This pin is the pivot of a folding drone arm. The fixed half of the hinge is a fork, 34.4 mm wide outside, with two ears of 10 mm. Each ear is lined with a dry bush of 8 mm bore. Between them turns the arm's rib, 14.2 mm thick, also bored 8 mm.

In flight the rotors make 180 N m at the hinge. The hinge faces then press together 57.5 mm above the pin, so the pin takes 3.1 kN across its axis. Along its axis there is next to nothing. The arm turns by 90 degrees, by hand, a few times a day, in rain and dust. A workshop must be able to take the pin out with hand tools. We need 600 a year.

The load is 3.1 kN in double shear, which is only 31 MPa on an 8 mm pin. Bending decides: with the ears' centres 24.4 mm apart and the load spread over the rib, it gives about 270 MPa. Annealed stainless bar would yield there, so the pin is 42CrMo4, nickel plated against rain.

Over the nickel it measures 7.96 mm, which leaves 0.04 mm to run in the bushes. For a coat of 0.01 mm it is turned to 7.94 mm. A head of 12 × 2 mm stops it on one side. On the other, a groove 0.75 mm wide and 6 mm across takes a standard E-clip, which is enough where nothing pushes along the axis and comes off with a screwdriver.

From head to groove is 34.5 mm, so the fork keeps 0.1 mm of play and isn't pinched. The groove lies outside the fork, clear of the bending. A 2.5 mm end backs up the clip, and its 0.5 mm chamfer finds the bushes.

The model, in build123d:

```python
"""Hinge pin."""

from build123d import *

LEAD_IN = 0.5
RIB_W = 14.2
FORK_EAR = 10
FORK_PLAY = 0.1
FORK_W = RIB_W + 2 * FORK_PLAY + 2 * FORK_EAR
PIN_D = 8
PIN_PLAY, PIN_HEAD, PIN_HEAD_T, PIN_GROOVE, PIN_TIP = 0.04, 12, 2, (6, 0.75), 2.5
PIN_GRIP = FORK_W + FORK_PLAY
PIN_L = PIN_GRIP + PIN_GROOVE[1] + PIN_TIP


def pin_outline():
    """Radius and height, from the tip to the head, which bears on z = 0."""
    r, groove, head = (PIN_D - PIN_PLAY) / 2, PIN_GROOVE[0] / 2, PIN_HEAD / 2
    return [(r - LEAD_IN, -PIN_L), (r, -PIN_L + LEAD_IN), (r, -PIN_L + PIN_TIP), (groove, -PIN_L + PIN_TIP), (groove, -PIN_GRIP), (r, -PIN_GRIP), (r, 0), (head, 0), (head, PIN_HEAD_T - LEAD_IN), (head - LEAD_IN, PIN_HEAD_T)]


with BuildPart() as pin:
    with BuildSketch(Plane.XZ):
        Polygon((0, -PIN_L), *pin_outline(), (0, PIN_HEAD_T), align=None)
    revolve(axis=Axis.Z)

result = pin.part
```
